An aluminium clamp with a 35 mm bore, 40 high, has to hold a plasma torch with a 30 mm barrel and keep it electrically apart from the machine, since the plate is found by contact through the torch. The part between them must pass on the clamp's grip, carry up to 2 kg of torch and lead, stand the heat near the arc and stay in place when the clamp is opened to change the torch. We need 300 a year.

The gap leaves a wall of 2.5 mm that must insulate, bear clamping and not soften. Phenolic laminate does this where common thermoplastics creep when warm. It comes as tube, so the sleeve is turned from that.

The body is 35 outside, 30 inside and 40 long, the clamp's full height. A collar of 39 x 4 on top rests on the clamp, so the sleeve can't drop through when the clamp is opened. It also lengthens the path over the surface at that end.

A closed ring would take up the grip itself. A 3 mm slit along the whole length lets the bore close by up to 3/π = 0.95 mm on the barrel. At the slit only air separates torch and clamp, so it has to be kept free of metal dust. The lower edges have a 0.5 mm chamfer.

The model, in OpenSCAD:

```openscad
// Torch sleeve. Insulates the torch; slit, so that the clamp closes it.

$fn = 96;

TORCH_D = 30;
CLAMP_BORE = 35;
CLAMP_H = 40;
COLLAR_D = 39;
COLLAR_T = 4;
SLEEVE_SLIT = 3;
RIM_CHAMFER = 0.5;
eps = 0.01;

// Half section of the sleeve: x is the radius, y the height.
module section() {
    polygon([
        [TORCH_D / 2 + RIM_CHAMFER, 0],
        [CLAMP_BORE / 2 - RIM_CHAMFER, 0],
        [CLAMP_BORE / 2, RIM_CHAMFER],
        [CLAMP_BORE / 2, CLAMP_H],
        [COLLAR_D / 2, CLAMP_H],
        [COLLAR_D / 2, CLAMP_H + COLLAR_T],
        [TORCH_D / 2, CLAMP_H + COLLAR_T],
        [TORCH_D / 2, RIM_CHAMFER]
    ]);
}

module sleeve() {
    difference() {
        rotate_extrude() section();

        // Slit, through the +x side only
        translate([0, -SLEEVE_SLIT / 2, -eps])
            cube([COLLAR_D, SLEEVE_SLIT, CLAMP_H + COLLAR_T + 2 * eps]);
    }
}

sleeve();
```
